This housing is the body of a robot's camera head and holds both aiming drives, outdoors to IP55; 150 a year. Coordinates run from the pan axis at the pan bearing's mounting face: x ahead, y sideways, z up. The pan bearing unit enters from below with a 57.96 mm spigot, an 84 mm flange and four M4 screws on radius 35.5. The tilt bearing unit enters at x 22, z 128 from y -84, with the same spigot, an 80 mm flange and M4 screws on radius 34.5. The pan drive, 70 mm wide, stands at z 11 on two 4 mm dowels at x -84 and -60, and four M4 screws at x -88 and -52, y ±14, and must slide 0.5 mm each way along x. An 8 mm cover, shaped to suit, closes the side at y 76 to 84 and carries the other tilt bearing and the tilt drive. A 3 mm cover, 100 × 138 mm, closes the top with four M3 screws and a foam gasket. A 74 × 80 mm circuit board goes inside, and an M8 breather into the floor from below; cameras swing past at y ±88, and drive torque peaks at 18 N m.

Both drives have to go in from the side, so the housing is a cup that is open towards the cover. Investment casting in A356 gives 4 mm walls, ribs and bosses in one piece. Sand casting would want thicker walls.

The profile follows the contents: a barrel of radius 80, centred 9 mm below the tilt shaft, and a body reaching 110 mm back for the drives. The floor is 11 mm thick, as it carries the whole head. A raised pad is milled to z 11 for the pan drive, with slots for its sliding screws. The tilt wall is doubled to 8 mm round its 58 mm bore.

The two tilt bearings must line up across the joint. So the cover rests on six metal pads that stand 1 mm proud within its gasket, and on two dowels, all machined in one set-up with the tilt bore. An 80 × 114 mm opening in the top gives access to the wiring.

The model, in CadQuery:

```python
"""Head housing."""

from math import hypot, sqrt
import cadquery as cq

PITCH = {2: 0.4, 3: 0.5, 4: 0.7, 5: 0.8, 6: 1, 8: 1.25, 10: 1.5, 16: 2}
CLEAR = {2: 2.4, 3: 3.4, 4: 4.5, 5: 5.5, 6: 6.6, 8: 9}
BOARD_EDGE = 5
GASKET_GAP = 1
LEAD_IN = 0.5
DOWEL = (4, 12)
DOWEL_PROUD = 5
DOWEL_PRESS = 3.98
REAM_STOCK, REAM_RUN_OUT = 0.2, 0.6
HEAD_BOARD = (74, 80)
HEAD_BACK, HEAD_FRONT, HEAD_Y, HEAD_WALL, HEAD_FLOOR, HEAD_BACK_R = -110, 74, 84, 4, 10, 70
TILT_X, TILT_Z, BARREL_Z, BARREL_R = 22, 128, 119, 80
HEAD_TOP = BARREL_Z + BARREL_R
COVER_T = 8
COVER_Y = HEAD_Y - COVER_T
COVER_SCREWS = [(-75, 5), (55, 5), (-103, 128), (-86, 172), (40, 190), (95, 115)]
COVER_DOWELS, COVER_PAD_D = [(-92, 5), (38, 5)], 7  # the cover is screwed down on six pads, which stand in the gasket
TOP_COVER_X, TOP_COVER, TOP_OPENING = -12, (100, 138), (80, 114)
TOP_SCREWS = [(x, y) for x in (-42, 42) for y in (-63, 63)]
HEAD_BOARD_AT, HEAD_BOARD_Y = (-50, 116), -72
SPOT_FACE, SEAT_STOCK, CARRIER_SEAT, CARRIER_PAD = 1, 1, HEAD_FLOOR + 1, (-94, -38)  # the floor is machined below round the pan bearing, and above under the carrier, the pan drive's frame
BREATHER_AT = (52, 40)
CARTRIDGE_D = 58
PAN_FLANGE_D = 84
PAN_BOLT_R = 35.5
TILT_FLANGE_D = 80
TILT_BOLT_R = 34.5
CARRIER_CHEEK = (25, 35)
CARRIER_SCREWS, MESH_SETTING = [(x, y) for x in (-88, -52) for y in (-14, 14)], 0.5  # in slots: the carrier slides so far each way, to set the backlash and take up wear
GUIDE_DOWELS = [(-84, 0), (-60, 0)]


def board_holes(size, at):
    return [(at[0] + x * (size[0] / 2 - BOARD_EDGE), at[1] + y * (size[1] / 2 - BOARD_EDGE)) for x in (-1, 1) for y in (-1, 1)]


def side(y):
    """A workplane across the tilt axis, in x and z."""
    return cq.Workplane("XZ", origin=(0, y, 0))


def level(z):
    return cq.Workplane("XY", origin=(0, 0, z))


def stepped(points, y, d, depth, core, floor):
    """Blind holes that are finished to a depth, over a pilot drill that goes deeper and ends in its point."""
    tool = (
        cq.Workplane("XZ")
        .polyline([(0, 0), (d / 2, 0), (d / 2, depth), (core / 2, depth), (core / 2, floor), (0, floor + 0.3 * core)])
        .close()
        .revolve(360, (0, 0, 0), (0, 1, 0))
        .val()
    )
    return side(y).pushPoints(points).eachpoint(lambda loc: tool.moved(loc), True)


def tapped(points, y, d, depth):
    return stepped(points, y, d, depth, d - PITCH[d], depth + 3 * PITCH[d])


def reamed(points, y, d, depth):
    return stepped(points, y, d, depth, round(d) - REAM_STOCK, depth + REAM_RUN_OUT)


def top_block(size):
    """A block in the top of the head, its upright edges rounded."""
    return (
        cq.Workplane("XY", origin=(TOP_COVER_X, 0, HEAD_TOP - 2 * HEAD_WALL))
        .rect(*size)
        .extrude(2 * HEAD_WALL)
        .edges("|Z")
        .fillet(6)
    )


def head_section(inset=0, floor=-SPOT_FACE):
    """The head seen along the tilt axis."""
    r, front, back = BARREL_R - inset, HEAD_FRONT - inset, HEAD_BACK + inset
    crease, top = (front, BARREL_Z - sqrt(r ** 2 - (front - TILT_X) ** 2)), HEAD_TOP - inset

    # the crease is rounded by an arc that touches the front and the barrel
    crease_r = 12 + inset
    x = front + crease_r
    z = BARREL_Z - sqrt((r + crease_r) ** 2 - (x - TILT_X) ** 2)
    reach = crease_r / hypot(crease[0] - x, crease[1] - z)
    middle = (x + (crease[0] - x) * reach, z + (crease[1] - z) * reach)
    share = r / (r + crease_r)
    on_barrel = (TILT_X + (x - TILT_X) * share, BARREL_Z + (z - BARREL_Z) * share)

    sketch = (
        cq.Sketch()
        .segment((TILT_X, top), (back, top))
        .segment((back, floor))
        .segment((front, floor))
        .segment((front, z))
        .arc(middle, on_barrel)
        .arc((TILT_X + r, BARREL_Z), (TILT_X, top))
        .assemble()
    )
    for corner, radius in (((back, top), HEAD_BACK_R - inset), ((back, floor), 7 - inset), ((front, floor), 10 - inset)):
        sketch = sketch.reset().vertices(cq.selectors.NearestToPointSelector((*corner, 0))).fillet(radius)
    return sketch.reset()


def head_room():
    """Its hollow, with the ribs for the side cover's screws."""
    ribs, rib_r = [p for p in COVER_SCREWS if p[1] > HEAD_FLOOR], 5.5
    return (
        head_section(HEAD_WALL, HEAD_FLOOR)
        .push(ribs)
        .circle(rib_r, mode="s")
        .reset()
        .clean()
        .vertices()
        .filter(lambda v: any(abs(hypot(v.Center().x - x, v.Center().y - y) - rib_r) < 0.001 for x, y in ribs))
        .fillet(2.5)
        .reset()
    )


HOUSING_END = COVER_Y - GASKET_GAP
HEAD_BOARD_SCREWS = board_holes(HEAD_BOARD, HEAD_BOARD_AT)


def carrier_pad():
    """The raised strip of the floor under the pan carrier."""
    (back, front), top = CARRIER_PAD, CARRIER_SEAT + SEAT_STOCK
    return (
        side(HEAD_WALL - HEAD_Y)
        .polyline([(back - 2, 0), (back - 2, HEAD_FLOOR), (back, HEAD_FLOOR), (back, top), (front, top), (front, HEAD_FLOOR), (front + 2, HEAD_FLOOR), (front + 2, 0)])
        .close()
        .extrude(-(HEAD_Y - HEAD_WALL + CARRIER_CHEEK[1]))
        .edges("|Y")
        .edges(cq.selectors.BoxSelector((back - 0.5, -HEAD_Y, HEAD_FLOOR - 0.5), (front + 0.5, HEAD_Y, HEAD_FLOOR + 0.5)))
        .fillet(1)
        .edges("|Y and >Z")
        .fillet(0.8)
    )


def housing_casting():
    """A cup that is open toward the side cover."""
    room = (
        side(HEAD_WALL - HEAD_Y)
        .placeSketch(head_room())
        .extrude(-2 * HEAD_Y)
        .faces("<Y")
        .edges()
        .fillet(1.5)
    )
    return (
        side(-HEAD_Y)
        .placeSketch(head_section())
        .extrude(-(HEAD_Y + HOUSING_END))
        .faces("<Y")
        .edges()
        .fillet(4)
        .union(top_block(TOP_COVER))
        .cut(room)
        .union(side(HEAD_WALL - HEAD_Y).center(TILT_X, TILT_Z).circle(TILT_FLANGE_D / 2).extrude(HEAD_WALL - COVER_T))
        .union(side(HEAD_BOARD_Y).pushPoints(HEAD_BOARD_SCREWS).circle(3.5).extrude(HEAD_Y + HEAD_BOARD_Y - HEAD_WALL))
        .edges("%CIRCLE")
        .filter(lambda e: e.IsClosed() and abs(e.Center().y + HEAD_Y - HEAD_WALL) < 0.01)
        .fillet(1)
        .union(carrier_pad())
    )


housing = housing_casting()

# tilt bearing
near = cq.Workplane("XZ", origin=(TILT_X, -HEAD_Y, TILT_Z))
housing = housing.copyWorkplane(near).cskHole(CARTRIDGE_D, CARTRIDGE_D + 2 * LEAD_IN, 90, depth=COVER_T)
housing = housing.cut(near.polarArray(TILT_BOLT_R, 45, 360, 4).circle(4 / 2).extrude(-COVER_T))

# carrier seat and pan bearing
seat = cq.Workplane("XY").box(
    CARRIER_PAD[1] - CARRIER_PAD[0] + 2, 2 * CARRIER_CHEEK[1] + 1, SEAT_STOCK, centered=False
).translate((CARRIER_PAD[0] - 1, -CARRIER_CHEEK[1] - 1, CARRIER_SEAT))
housing = housing.cut(seat)
housing = housing.cut(level(-SPOT_FACE).circle((PAN_FLANGE_D + 2) / 2).extrude(SPOT_FACE))
housing = housing.copyWorkplane(cq.Workplane("YX")).cskHole(CARTRIDGE_D, CARTRIDGE_D + 2 * LEAD_IN, 90, depth=HEAD_FLOOR)
housing = (
    housing
    .cut(level(0).polarArray(PAN_BOLT_R, 45, 360, 4).circle(4 / 2).extrude(HEAD_FLOOR))
    .cut(level(-SPOT_FACE).pushPoints(CARRIER_SCREWS).slot2D(CLEAR[4] + 2 * MESH_SETTING, CLEAR[4]).extrude(SPOT_FACE + CARRIER_SEAT))
    .cut(level(-SPOT_FACE).pushPoints(GUIDE_DOWELS).circle(DOWEL_PRESS / 2).extrude(SPOT_FACE + CARRIER_SEAT))
    .cut(level(-SPOT_FACE).pushPoints([BREATHER_AT]).circle(8 / 2).extrude(SPOT_FACE + HEAD_FLOOR))
)

# top opening
housing = (
    housing
    .cut(top_block(TOP_OPENING))
    .cut(level(HEAD_TOP).pushPoints([(TOP_COVER_X + x, y) for x, y in TOP_SCREWS]).circle(3 / 2).extrude(-2 * HEAD_WALL))
)

# side cover and board
housing = (
    housing
    .union(side(HOUSING_END).pushPoints(COVER_SCREWS).circle(COVER_PAD_D / 2).extrude(-GASKET_GAP))
    .cut(tapped(COVER_SCREWS, COVER_Y, 4, 14))
    .cut(reamed(COVER_DOWELS, HOUSING_END, DOWEL_PRESS, DOWEL[1] - DOWEL_PROUD))
    .cut(tapped(HEAD_BOARD_SCREWS, HEAD_BOARD_Y, 3, 6.5))
)

result = housing
```
